A small pulley for the sheet lines inside a model yacht.
- Turns on a fixed 4 mm stainless shoulder; three share it, in a space 16.2 mm high.
- A guard surrounds part of the rim at 7.8 mm from the axis.
- Carries either a 0.5 mm braided line or a 1.5 mm shock cord, turned back through up to 180°.
- Line speed about 0.12 m/s. Worst load 290 N, standing still, when the winch stalls.
- Damp, sometimes salty, and never oiled.
- 180 a year, all alike.

Running wet and without oil rules out plain steel and favours acetal, which slides well on stainless and hardly swells. It needs no separate bearing: at stall the bore carries 290 / (4 × 5.2) = 14 MPa, and the sheave isn't turning then.

One groove has to suit both lines. It is 2 mm wide, so the 1.5 mm cord lies free, and 1.5 mm deep, from a 12 mm floor to a 15 mm rim, so the cord sits level with the rim. The rim clears the guard by 0.3 mm. Each flange is 1.6 mm thick.

At 5.2 mm high, three sheaves leave 0.6 mm in the space for play. The bore is 4.1 mm. Rim, groove and bore are cut in one chucking, so they run true; only the back is faced afterwards.

CAD program (FreeCAD, mm):

```python
"""Sheave."""

import FreeCAD as App
import Part
from FreeCAD import Vector

SHEAVE_D = 12
SHEAVE_RIM = 15
SHEAVE_H = 5.2
SHEAVE_BORE = 4.1
SHEAVE_GROOVE = 2

groove_base = Vector(0, 0, (SHEAVE_H - SHEAVE_GROOVE) / 2)
groove = Part.makeCylinder(SHEAVE_RIM, SHEAVE_GROOVE, groove_base).cut(
    Part.makeCylinder(SHEAVE_D / 2, SHEAVE_GROOVE, groove_base)
)

sheave = Part.makeCylinder(SHEAVE_RIM / 2, SHEAVE_H)
sheave = sheave.cut(groove)
sheave = sheave.cut(Part.makeCylinder(SHEAVE_BORE / 2, SHEAVE_H))

result = sheave.removeSplitter()
Part.show(result)
```
